Behind a leaning window on a robot's deck sits a 3 g camera that looks up at pupils; this part holds it. The datum is the middle of the window's foot on the deck, rear +y, and the window leans back at 57° from the deck. The lens axis must pass 14 mm up the slope, square to the window, with the board's back 7.5 mm behind the outer face. The board has holes for 1.7 mm screws at ±10.5 mm, one pair level with the lens and one 12.5 mm further up; its lead leaves the back midway between the pairs. M2 threads are in the deck at (±16.5, 17). A hood of 27.6 mm inner half width closes over it all. We make 100 a year.

The lens has to stay square to the window, so the stand is a back plate parallel to it that runs into a flat foot. Powder printing in PA12 gives the 57° angle directly, with the part standing on its foot.

The plate is 2 mm thick and 25.4 mm wide, with its front face 10 mm behind the window's outer face. Four bosses, 4 mm across, stand 2.5 mm forward of it and bring the board to the required 7.5 mm. That gap also keeps solder joints off the plate. Each boss has a 1.35 mm pilot that runs right through, so the screw has the plate's thickness as well.

A 9 mm hole between the bosses lets the lead out. The foot is 39 × 6 × 2 mm with 2.2 mm holes, and stays well inside the hood.

The part in build123d (millimetres):

```python
"""Camera stand. Holds the camera parallel to the hood's pane, the window; origin in the middle of the window's foot, on the deck"""

from build123d import *

CLEAR_M2 = 2.2
PILOT_17 = 1.35
FLANGE_T = 2
CAMERA_PITCH = (21, 12.5)
CAMERA_HOLES = [(s * CAMERA_PITCH[0] / 2, v) for s in (1, -1) for v in (0, -CAMERA_PITCH[1])]
CAMERA_BOSS = 4.2
HOOD_Y = 14
HOOD_LEAN = 57
EYE_UP, EYE_DEPTH, STAND_Y, STAND_PITCH = 14, 7.5, 31, 33  # the hood's camera: along and behind the pane
GAP = 0.2
CUT = Mode.SUBTRACT


def turned(outline, start, end):
    """A solid of revolution about the line from start to end; outline is (radius, distance from start)."""
    face = Face(Wire.make_polygon([(r, 0, s) for r, s in outline]))
    return Plane(start, z_dir=Vector(end) - Vector(start)) * Solid.revolve(face, 360, Axis.Z)


def peg(d, root, tip, lead=0):
    """Adds a round boss, with a lead-in at its tip."""
    r, length = d / 2, (Vector(tip) - Vector(root)).length
    add(turned([(0, 0), (r, 0), *([(r, length - lead)] if lead else []), (r - lead, length), (0, length)], root, tip))


def bore(d, mouth, bottom, lead=0):
    """Cuts a round hole, with a lead-in at its mouth."""
    r, depth = d / 2, (Vector(bottom) - Vector(mouth)).length
    add(turned([(0, 0), (r + lead, 0), *([(r, lead)] if lead else []), (r, depth), (0, depth)], mouth, bottom), mode=CUT)


def pane_plane(depth=0):
    """The hood's leaning front, or a plane behind it; its y runs up the slope and its z looks out."""
    return Plane.XY.rotated((HOOD_LEAN, 0, 0)).offset(-depth)


top = EYE_UP + CAMERA_PITCH[1]
with BuildPart() as stand:
    with BuildSketch(pane_plane(EYE_DEPTH + 2.5)):
        with Locations((0, top + CAMERA_BOSS / 2)):
            RectangleRounded(CAMERA_PITCH[0] + CAMERA_BOSS + GAP, 26, CAMERA_BOSS / 2 - GAP, align=(Align.CENTER, Align.MAX))
        with Locations((0, EYE_UP + CAMERA_PITCH[1] / 2)):
            Circle(4.5, mode=CUT)
    extrude(amount=-2)
    split(bisect_by=Plane.XY)
    with BuildSketch():
        with Locations((0, STAND_Y - HOOD_Y)):
            SlotCenterToCenter(STAND_PITCH, 6)
    extrude(amount=FLANGE_T)
    for x, v in CAMERA_HOLES:
        face, back = (pane_plane(depth).from_local_coords((x, EYE_UP - v, 0)) for depth in (EYE_DEPTH, EYE_DEPTH + 4.5))
        peg(CAMERA_BOSS - GAP, back, face)
        bore(PILOT_17, face, back, GAP)
    for s in (1, -1):
        bore(CLEAR_M2, (s * STAND_PITCH / 2, STAND_Y - HOOD_Y, FLANGE_T), (s * STAND_PITCH / 2, STAND_Y - HOOD_Y, 0))

result = stand.part
```
